- Shoulder piece of a toy robot: carries the arm and turns with it, 20 degrees each way.
- Datum: shoulder axis, x from the robot's middle, z up from the axis.
- Torso: round housing of 12.6 mm radius about x = 40, wall 1.6 mm, split front and rear, with an 8.25 mm bore on the axis. A screw boss up to 4.8 mm thick crosses the axis at x = 39, front to back. Ribs beside it, 4.75 mm before and behind the axis, are there as end stops.
- Drive lever: square socket, 5.92 mm across flats, x = 26.45 to 32.6. The arm must fit it one way only.
- Arm: oval opening 11 x 13 mm at x = 56, z = -7.2, rising outward by 28 degrees. A screw boss of the arm crosses at x = 58.4, z = -11.8, front to back. It is up to 4.9 mm thick in the opening, and 7 mm from 6.2 mm behind the axis.
- A child twists the arm with 0.34 N m or pulls it outward.
- 400,000 a year. The same piece, turned half round, serves the right arm.

The boss crosses the very axis on which the arm turns, so the axle has to let it through. I widen the axle into a plate 4.2 mm thick with a 7.4 mm eye. At 22 degrees the eye needs (2.4 + 2.1 sin 22) / cos 22 = 3.4 mm of half height and has 3.7.

The plate does two more jobs. Its round edge meets the inside of the housing after 0.7 mm, before the eye reaches the boss, so the housing takes a pull. Its upper and lower edges meet the end-stop ribs, which take a twist.

An 8 mm journal runs in the housing's bore. Inside it, a 6 mm square presses into the lever, with one corner cut back further as the key.

Outside, a hood covers the joint and an oval skirt 9.5 mm deep enters the arm, where the arm's boss pins it.

The piece is black ABS, injection moulded. The hollow skirt leans across the main pull, so one slide draws its core.

CAD program (build123d, mm):

```python
"""Arm root. The black shoulder piece. Its skirt is pinned in the arm; its axle has an eye round the shoulder screw's boss, in a plate that the housing holds against a pull.
Here z counts from the floor: the shoulder axis lies at z = 123."""

import math
from itertools import accumulate
from build123d import *

FACE, FLANK = Plane.XZ, Plane.YZ  # sketch planes: (x, z) with depth forward, (y, z) with depth to the left
FRONT = OUTER = LEFT = 1
REAR = INNER = RIGHT = -1
WALL = 1.6
DRAFT = 0.6
PILOT_BOSS_D, SINK_BOSS_D = 4.6, 7.0
SHOULDER_X = 40
SHOULDER_Z = 123
SHOULDER_R = 12.6
TORSO_SCREWS = [((s * x, z), meet) for x, z, meet in ((39, SHOULDER_Z, -4.4), (34.6, 94.5, -4.4), (16, 64.6, -8)) for s in (1, -1)]
ARM_ROOT = [(108, 44, 66, 9.3, 2.3, 2.2), (114, 43, 65, 9.3, 2.3, 2.2), (120, 42, 62.6, 8.7, 2.3, 2.2), (126, 42, 57.8, 7.2, 2.3, 2.2), (129, 43, 53, 5, 2.2, 2.2), (130.4, 45, 50, 2.5, 2, 2)]
ARM_TOP = (56, 115.8)
ARM_TOP_SLANT = 28
ARM_SCREWS = [((58.4, 111.2), -6.2), ((66.3, 85.4), -4)]
HOOD_R = SHOULDER_R + 1.2
ROOT_SKIRT, AXLE_D, AXLE_SQUARE, AXLE_CORNER, AXLE_KEY = (5.4, 6.4, 9.5), 8, 6, 3.8, 3
HUB_D, HUB_L, EYE_PLATE, AXLE_EYE_D = 11, 6.4, (14.6, 4.2), 7.4
ROD_X = 23.5
ROD_T = 2.4
LEVER_X = ROD_X + ROD_T + 0.3
ROOT_GATE = (LEVER_X + 0.3, SHOULDER_Z - 0.6)  # upper edge of the flat on the arm root's square, where it is gated


def sin(degrees):
    return math.sin(math.radians(degrees))


def cos(degrees):
    return math.cos(math.radians(degrees))


def polar(centre, r, degrees):
    return (centre[0] + r * cos(degrees), centre[1] + r * sin(degrees))


def lean(length):
    """What the draft takes off a face of that length."""
    return abs(length) * math.tan(math.radians(DRAFT))


def figure(runs, r=0):
    """A closed outline. A run of three points is an arc, any other is straight; r rounds the corners."""
    edges, last = [], runs[-1][-1]
    for run in runs:
        if math.dist(last, run[0]) > 1e-6:
            edges.append(Edge.make_line(last, run[0]))
        edges += [Edge.make_three_point_arc(*run)] if len(run) == 3 else [Edge.make_line(a, b) for a, b in zip(run, run[1:])]
        last = run[-1]
    face = Face(Wire(edges))
    face = face if face.normal_at().Z > 0 else Face(Wire([e.reversed() for e in edges[::-1]]))
    return face.fillet_2d(r, face.vertices()) if r else face


def polygon(points, r=0):
    return figure([[p] for p in points], r)


def oblong(u0, u1, v0, v1, r=0):
    return polygon([(u0, v0), (u1, v0), (u1, v1), (u0, v1)], r)


def around(at, w, h, r=0):
    return oblong(at[0] - w / 2, at[0] + w / 2, at[1] - h / 2, at[1] + h / 2, r)


def disc(at, d):
    return Face(Wire.make_circle(d / 2, Plane((*at, 0))))


def oval(at, w, h, degrees=0):
    return Face(Wire.make_ellipse(w / 2, h / 2)).rotate(Axis.Z, degrees).translate((*at, 0))


def grown(face, by):
    """The same outline of lines and arcs, that much larger all round."""
    edges = face.outer_wire().order_edges()
    marks = [tuple(e @ t) for e in edges for t in (0, 0.5)]
    way = by * math.copysign(1, sum(a[0] * b[1] - a[1] * b[0] for a, b in zip(marks, marks[1:] + marks[:1])))
    out = lambda edge, t: (edge % t).cross(Vector(0, 0, 1))
    corners = [e @ 0 + (out(before, 1) + out(e, 0)) * (way / (1 + out(before, 1).dot(out(e, 0)))) for before, e in zip([edges[-1], *edges], edges)]
    runs = [[a, b] if e.geom_type == GeomType.LINE else [a, e @ 0.5 + out(e, 0.5) * way, b] for e, a, b in zip(edges, corners, corners[1:] + corners[:1])]
    return figure([[(p.X, p.Y) for p in run] for run in runs])


def prism(face, plane, w0, w1):
    return Solid.extrude(plane.offset(w0) * face, plane.z_dir * (w1 - w0))


def drafted(face, plane, w0, w1, way=1):
    """The outline at depth w0, drawn to w1; way 1 widens it by the draft, -1 narrows it."""
    near = grown(face, 0).outer_wire()
    far = grown(face, way * lean(w1 - w0)).outer_wire()
    return Solid.make_loft([plane.offset(w0) * near, plane.offset(w1) * far], ruled=True)


def post(at, plane, w0, w1, d, way=1):
    """A round post of diameter d at depth w0; way as for drafted, or 0 for a plain cylinder."""
    base = Plane(plane.from_local_coords((*at, w0)), plane.x_dir, plane.z_dir * (w1 - w0))
    if way == 0:
        return Solid.make_cylinder(d / 2, abs(w1 - w0), base)
    return Solid.make_cone(d / 2, d / 2 + way * lean(w1 - w0), abs(w1 - w0), base)


def half_space(plane, side, start=0):
    return prism(oblong(-150, 150, -50, 280), plane, side * start, side * 120)


def faired(rows, count=160):
    """Rows at even steps along smooth curves that pass through the given ones without overshoot."""
    steps = [math.hypot(b[0] - a[0], max(abs(v - u) for u, v in zip(a[1:4], b[1:4]))) for a, b in zip(rows, rows[1:])]
    rates = [[(v - u) / h for u, v in zip(a, b)] for a, b, h in zip(rows, rows[1:], steps)]
    slopes = [rates[0], *([2 * p * q / (p + q) if p * q > 0 else 0 for p, q in zip(a, b)] for a, b in zip(rates, rates[1:])), rates[-1]]
    out = []
    for i in range(count):
        s, k = i * sum(steps) / (count - 1), 0
        while k < len(steps) - 1 and s > steps[k]:
            s, k = s - steps[k], k + 1
        t, h = s / steps[k], steps[k]
        out.append([(1 + 2 * t) * (1 - t) ** 2 * a + t * (1 - t) ** 2 * h * p + t * t * (3 - 2 * t) * b + t * t * (t - 1) * h * q
                    for a, b, p, q in zip(rows[k], rows[k + 1], slopes[k], slopes[k + 1])])
    return out


def sunk(rows, wall):
    """The same rows that far under the surface."""
    def profile(i, way):
        line = []
        for k, row in enumerate(rows):
            a, b = rows[max(k - 1, 0)], rows[min(k + 1, len(rows) - 1)]
            dz, du = b[0] - a[0], way * (b[i] - a[i])
            line.append((row[0] + wall * du / math.hypot(dz, du), way * row[i] - wall * dz / math.hypot(dz, du)))
        spans = list(zip(line, line[1:]))
        near = lambda z: min(line, key=lambda p: abs(p[0] - z))[1]
        return lambda z: way * min((a[1] + (b[1] - a[1]) * (z - a[0]) / (b[0] - a[0]) for a, b in spans if a[0] <= z < b[0]), default=near(z))

    sides, low, high = [profile(1, -1), profile(2, 1), profile(3, 1)], rows[0][0], rows[-1][0]
    heights = [low + wall + (row[0] - low) * (1 - 2 * wall / (high - low)) for row in rows]
    return [[z, *(side(z) for side in sides), *min(rows, key=lambda row: abs(row[0] - z))[4:]] for z in heights]


def spaced(table, run, count):
    """That many entries of a table, at even steps of run."""
    out, k = [], 0
    for i in range(count):
        s = run[-1] * i / (count - 1)
        while k < len(run) - 2 and run[k + 1] < s:
            k += 1
        t = (s - run[k]) / (run[k + 1] - run[k])
        out.append([u + (v - u) * t for u, v in zip(table[k], table[k + 1])])
    return out


def lofted(rows, plane, side, wall=0.0, past=0.0):
    """Half of a sculpted body, on that side of the plane, lofted upward through its rows with draft on flanks and ends.
    With wall it lies that far under the skin; past lets it reach over the parting."""
    table = faired(rows)
    table = sunk(table, wall) if wall else table
    run = [0, *accumulate(math.hypot(b[0] - a[0], max(abs(v - u) for u, v in zip(a[1:4], b[1:4]))) for a, b in zip(table, table[1:]))]
    sections = []
    for z, u0, u1, depth, n0, n1 in spaced(table, run, min(max(round(run[-1] / 4), 9), 26)):
        tilt = 0.015 * (2 * (z - rows[0][0]) / (rows[-1][0] - rows[0][0]) - 1)
        rises = [(sin(t) ** power * (depth + 1) if 0 < t < 180 else 0, math.copysign(abs(cos(t)) ** power, cos(t))) for t in range(181) for power in [2 / (n1 if t < 90 else n0)]]
        fine = [((u0 + u1) / 2 + ((u1 - u0) / 2 - 0.02 * w) * c, z - tilt * (w - 1), side * (w - 1)) for w, c in rises]
        along = [0, *accumulate(map(math.dist, fine, fine[1:]))]
        points = spaced(fine, along, 15)
        ends = [Vector(-0.03, -way * tilt, way * side) * (along[-1] / 14) for way in (1, -1)]
        arch = Edge.make_spline([tuple(p) for p in points], ends, parameters=list(range(15)), scale=False)
        sections.append(plane * Wire([arch, Edge.make_line(tuple(points[-1]), tuple(points[0]))]))
    return (Solid.make_loft(sections) & half_space(plane, side, -past)).solid()


def slanted(at, degrees):
    """The plane through a point (x, z) that rises outward by that angle: its x runs outward, its y backward, its z up."""
    return Plane((at[0], 0, at[1]), (cos(degrees), 0, sin(degrees)), (-sin(degrees), 0, cos(degrees)))


def beyond(at, degrees, way, side, back=0.0):
    """All above (1) or below (-1) a slanted line, drafted for the half on that side."""
    start = polar(at, -way * back, degrees + 90)
    ends = [polar(start, s * 30, degrees) for s in (1, -1)]
    return drafted(polygon([*ends, *(polar(p, way * 25, degrees + 90) for p in ends[::-1])]), FACE, -side, side * 20)


def root_hollow():
    """The core that leaves by the skirt."""
    a, b, long = ROOT_SKIRT
    plane = slanted(ARM_TOP, ARM_TOP_SLANT)
    core = Solid.make_loft([plane.offset(w) * oval((0, 0), 2 * a - cut, 2 * b - cut).outer_wire() for w, cut in ((-long - 25, 1.9), (6, 2.9))], ruled=True)
    return core - post((SHOULDER_X, SHOULDER_Z), FACE, -20, 20, 2 * (HOOD_R + WALL), 0)


def keyed_square(at, way=1, less=0.0):
    """The end of an arm's axle: a square on its corner. One corner is cut back further, so that the arm goes into its lever one way only."""
    square = polygon([polar(at, (AXLE_SQUARE - less) / 2 / cos(45), 90 * k) for k in range(4)])
    return (square & oblong(at[0] - AXLE_CORNER, at[0] + AXLE_CORNER, at[1] - way * AXLE_CORNER, at[1] + way * AXLE_KEY)).face()


(a, b, long), (at, meet) = ROOT_SKIRT, ARM_SCREWS[0]
eye, square = (TORSO_SCREWS[0][0][0], SHOULDER_Z), keyed_square((0, SHOULDER_Z))
lip = polar(ARM_TOP, -a - 0.3, ARM_TOP_SLANT)
feather = polygon([polar(lip, 2, ARM_TOP_SLANT + 90), polar(lip, -2, ARM_TOP_SLANT + 90), (40, 105), (40, 116)])  # the hood's edge is cut back where it would run out thin
with BuildPart() as root:
    for side in (FRONT, REAR):
        hood = lofted(ARM_ROOT, FACE, side) - beyond(ARM_TOP, ARM_TOP_SLANT, -1, side, 0.05) - post((SHOULDER_X, SHOULDER_Z), FACE, -side, side * 20, 2 * HOOD_R)
        add(hood.solids().sort_by(Axis.X)[-1] - drafted(feather, FACE, -side, side * 20))
    add(prism(oval((0, 0), 2 * a, 2 * b), slanted(ARM_TOP, ARM_TOP_SLANT), 0.6, -long))
    # Axle, eye and the square for the lever
    add(post((0, SHOULDER_Z), FLANK, 47, 54.6, AXLE_D, 0))
    collar = LEVER_X + HUB_L + 0.05
    plate = disc((SHOULDER_X, SHOULDER_Z), 2 * (SHOULDER_R - WALL) - 1.4) & oblong(collar + 0.3, 55, SHOULDER_Z - EYE_PLATE[0] / 2, SHOULDER_Z + EYE_PLATE[0] / 2)
    add([drafted(plate.face(), FACE, 0, side * EYE_PLATE[1] / 2, -1) for side in (FRONT, REAR)])
    add([post((0, SHOULDER_Z), FLANK, collar - 1, collar + 3, HUB_D - 0.4, 0) & drafted(around((collar + 1.1, SHOULDER_Z), 2.2, HUB_D + 1), FACE, 0, side * HUB_D, -1) for side in (FRONT, REAR)])
    add(prism(square, FLANK, LEVER_X + 0.3, collar + 1))
    add([post(eye, FACE, -5, 5, AXLE_EYE_D, 0), prism(oblong(-3, 0, -5, 5), slanted(ROOT_GATE, ARM_TOP_SLANT), -5, 2)], mode=Mode.SUBTRACT)
    add([drafted(around((49.6, SHOULDER_Z), 7.4, 2.8, 0.6), FACE, side * 0.8, side * 6) for side in (FRONT, REAR)], mode=Mode.SUBTRACT)
    add([root_hollow(), post(at, FACE, -8, 8, PILOT_BOSS_D + 0.4, 0), *(post(at, FACE, side * (meet + 0.1), -side * 9, SINK_BOSS_D + 0.4) for side in (FRONT, REAR))], mode=Mode.SUBTRACT)

result = root.part
```
